Datum: the pawl's pivot axis and the middle plane of its pocket.
- Locks a ratchet gear in either direction and clicks in the other.
- Gear: axis 13.5 away; 48 teeth, module 0.4, flank angle 25°, tips 19.8 across, 9.3 wide. It passes 30 N·m, which is 3,125 N at the teeth.
- Pocket in the steel head: bore 14.5, 9.5 deep. It takes the thrust.
- Hand lever: a 4.9 stem with a flat 1.85 from its axis comes in from the front, down to 2.25 above the middle plane. An M2 screw with a 4 mm head joins it from the back.
- Detent: a sprung 4 mm ball opposite the gear, pressing toward the pivot with about 4 N. It rests with its centre 7.1 from the pivot and can retreat 2.2.
- Swing: 34° each side, held at both ends.
- Greased. 20,000 a year.

Three small teeth on each of two horns, a ridge and a keyed pocket would take many cuts in bar. At this volume metal injection moulding forms them together. The steel is 42CrMo4, hardened, and only the round back is ground, to 14.4 mm, because it bears on the pocket.

Each horn has three teeth shaped to the gear's gaps, so that no single gear tooth takes the 3,125 N. They are placed for the position that the pawl takes under load, with 0.4° of backlash. Between the horns the nose stays 0.25 mm clear of the gear's tips.

The ridge on the back stands 7.05 mm from the pivot and falls off on both sides. As it passes, it pushes the ball back 2 mm, and the flank behind it then drives the pawl home.

The front has a D-shaped pocket for the stem. A 4.3 mm counterbore in the back sinks the screw head.

The model, in CadQuery:

```python
"""Pawl. Its teeth fit the gear's when load has taken up the play of both. stock: left on its round back for grinding."""

from math import acos, cos, degrees, radians, sin, sqrt, tan
import cadquery as cq

PLAY = 0.1  # running fits, off the shaft
FACE = 7.25  # both flat faces of the head, from the middle plane
PIVOT_Y = -13.5
STEM_D = 5
COVER_T = 2.5
POCKET_D, PAWL_D, DECK = 19.9, 14.5, 4.75  # greased pockets for gear and pawl, whose walls carry the thrust of both, and their floor
LEDGE = COVER_T - FACE
TEETH, MODULE, FLANK_ANGLE = 48, 0.4, 25  # three teeth share 30 N m at 350 MPa in their roots
TIP_R = (POCKET_D - PLAY) / 2
GEAR_Z = (LEDGE + PLAY, DECK - PLAY)
THROW = 34
PAWL_TEETH, PAWL_TIP_R, BACKLASH, SEAT = (12.5, 20, 27.5), 9.3, 0.4, 4.5  # degrees round the gear once the pawl is drawn in by SEAT
NOSE_GAP, THRUST_ANGLE = 0.25, 35  # between pawl and tooth tips; of the load to the line of centres
CAM_R, CAM_OFFSET, CAM_ANGLE, CAM_SWEEP, LOBE_ANGLE = 5.4, 3.4, 48, 48, 60  # flanks of the detent ridge
KEY_FLAT = 1.9
KEY_Z = DECK - 2.5
PAWL_SCREW_Z = DECK - 4.5


def polar(r, angle):
    return cq.Vector(r * cos(radians(angle)), r * sin(radians(angle)))


def half_gap(r):
    """Half the angle between two gear teeth at radius r."""
    involute = lambda a: tan(a) - a
    base = MODULE * TEETH / 2 * cos(radians(FLANK_ANGLE))
    return 90 / TEETH + degrees(involute(acos(base / r)) - involute(radians(FLANK_ANGLE)))


stock = 0

r, clear, relief = (PAWL_D - PLAY) / 2 + stock, TIP_R + 0.02, TIP_R + NOSE_GAP
turn = -90 - THROW - SEAT
loaded = polar(-PIVOT_Y, turn) + polar(PLAY, turn - THRUST_ANGLE)
seated = lambda radius, angle: polar(radius, angle + turn) - loaded
flanks = ((clear, -1), (PAWL_TIP_R, -1), (PAWL_TIP_R, 1), (clear, 1))
teeth = [seated(radius, angle + side * half_gap(radius) + BACKLASH * (side < 0)) for angle in PAWL_TEETH for radius, side in flanks]
teeth[0] = seated(relief, PAWL_TEETH[0] - half_gap(relief) + BACKLASH)
horn, lobe, nose = teeth[-1].normalized() * r, polar(r, LOBE_ANGLE - 90), -PIVOT_Y - relief
cam = polar(CAM_OFFSET, -90 - CAM_ANGLE)


def on_cam(angle):
    along = cam.dot(polar(1, angle - 90))
    return polar(along + sqrt(CAM_R ** 2 - CAM_OFFSET ** 2 + along ** 2), angle - 90)


corner = on_cam(CAM_SWEEP)
pawl = (
    cq.Workplane("XY", origin=(0, 0, GEAR_Z[0]))
    .moveTo(0, nose)
    .radiusArc(polar(nose, 90 - THROW), nose)
    .radiusArc(teeth[0], -relief)
    .polyline([*teeth[1:], horn], includeCurrent=True)
    .radiusArc(lobe, r)
    .lineTo(corner.x, corner.y)
    .radiusArc(on_cam(0), CAM_R)
    .mirrorY()
    .extrude(GEAR_Z[1] - GEAR_Z[0])
    .edges("|Z")
    .filter(lambda e: abs(abs(e.Center().x) - corner.x) < 0.01 and abs(e.Center().y - corner.y) < 0.01)
    .fillet(0.6)
)

half_flat = sqrt((STEM_D / 2) ** 2 - KEY_FLAT ** 2)
key = (
    cq.Workplane("XY", origin=(0, 0, KEY_Z))
    .moveTo(half_flat, KEY_FLAT)
    .threePointArc((0, -STEM_D / 2), (-half_flat, KEY_FLAT))
    .close()
    .extrude(DECK)
)

result = (
    pawl.cut(key)
    .faces("<Z")
    .workplane(origin=(0, 0, 0))
    .cboreHole(2.2, 4.3, PAWL_SCREW_Z - GEAR_Z[0])
)
```
